A mower's big stop button must never stick, even when a palm lands on its outermost corner, 48 mm off the axis. Design the piece that its stem slides in.

Heights are from the lid's deck. The lid, in ASA, has an upright socket 12.9 mm across at the deck, opening by 0.55° a side up to its mouth at 31.5. The socket's rim is about 16.3 mm across, and a coil spring with a 17.6 mm bore works round it. Under the socket is a closed well that the stem dips into.

The button's stem, also ASA, is 8.9 mm across at its tip and widens by 0.5° a side. The tip is at 1.9 when released and moves 4 mm down. The spring pushes back with 8 to 10 N. Rain and dust get in and nobody will grease it. Yearly need: 30,000.

A stem pushed off its axis jams when friction exceeds its guided length divided by twice the offset. So I use the whole depth of the socket: the liner holds about 30 mm of stem, and 30 / (2 × 48) gives a limit of 0.31. ASA on ASA could come near that once it is dirty. Acetal on ASA runs at about 0.2 dry, which is why this is a separate liner and why it is acetal.

The bore follows the stem's taper and leaves roughly 0.25 to 0.4 mm over the stroke, enough for dust and for moulding scatter. Outside, the liner is 0.08 mm larger than the socket and has the same 0.55° taper, so it goes in easily and grips only at the end of the push. A flange 16 mm across and 1 mm thick stops it on the socket's rim and stays inside the spring.

The wall is about 1.9 mm. Both tapers serve as draft, so the mould simply opens and shuts.

CAD program (build123d, mm):

```python
"""Stop guide. A liner that is pressed into the lid down to its flange. The lid's deck lies at z = 182 (CONSOLE_Z), and z points up."""

import math
from build123d import *

CONSOLE_Z = 182
STOP_STEM, GUIDE_D, GUIDE_TOP = 8.9, 12.9, 214.5  # the stem runs 30 deep in acetal, so it slides when pressed up to 75 off its axis
UP = Vector(0, 0, 1)


def slope(degrees):
    return math.tan(math.radians(degrees))


def outline(corners, z=0, grow=0):
    """A level wire through corners (x, y, radius), moved outward by grow."""
    spots = [Vector(c[0], c[1], z) for c in corners]
    hand = math.copysign(1, sum(a.cross(b).Z for a, b in zip(spots, spots[1:] + spots[:1])))
    bends = []
    for k, spot in enumerate(spots):
        come, go = (spot - spots[k - 1]).normalized(), (spots[(k + 1) % len(spots)] - spot).normalized()
        spot += (come + go).cross(UP) * (hand * grow / (1 + come.dot(go)))
        if len(corners[k]) < 3 or not corners[k][2]:
            bends.append([spot])
            continue
        r, half = max(corners[k][2] + grow * hand * math.copysign(1, come.cross(go).Z), 0.3), math.acos(come.dot(go)) / 2
        bends.append([spot - come * r * math.tan(half), spot + (go - come).normalized() * (r / math.cos(half) - r), spot + go * r * math.tan(half)])
    edges = []
    for bend, after in zip(bends, bends[1:] + bends[:1]):
        if len(bend) == 3:
            edges.append(Edge.make_three_point_arc(*bend))
        edges.append(Edge.make_line(bend[-1], after[0]))
    return Wire(edges)


def revolved(profile):
    with BuildPart() as part:
        with BuildSketch(Plane.XZ):
            add(Face(outline(profile)))
        revolve(axis=Axis.Z)
    return part.part


r, bore = (lambda z, d=d: d / 2 + (z - CONSOLE_Z) * slope(0.55) for d in (GUIDE_D + 0.08, STOP_STEM + 0.28))
foot, seat = CONSOLE_Z + 0.3, GUIDE_TOP - 1

result = revolved([(bore(foot), foot), (r(foot) - 0.5, foot), (r(foot + 1), foot + 1), (r(seat), seat), (8, seat), (7.95, GUIDE_TOP), (bore(GUIDE_TOP) + 0.5, GUIDE_TOP), (bore(GUIDE_TOP - 0.5), GUIDE_TOP - 0.5)])
```
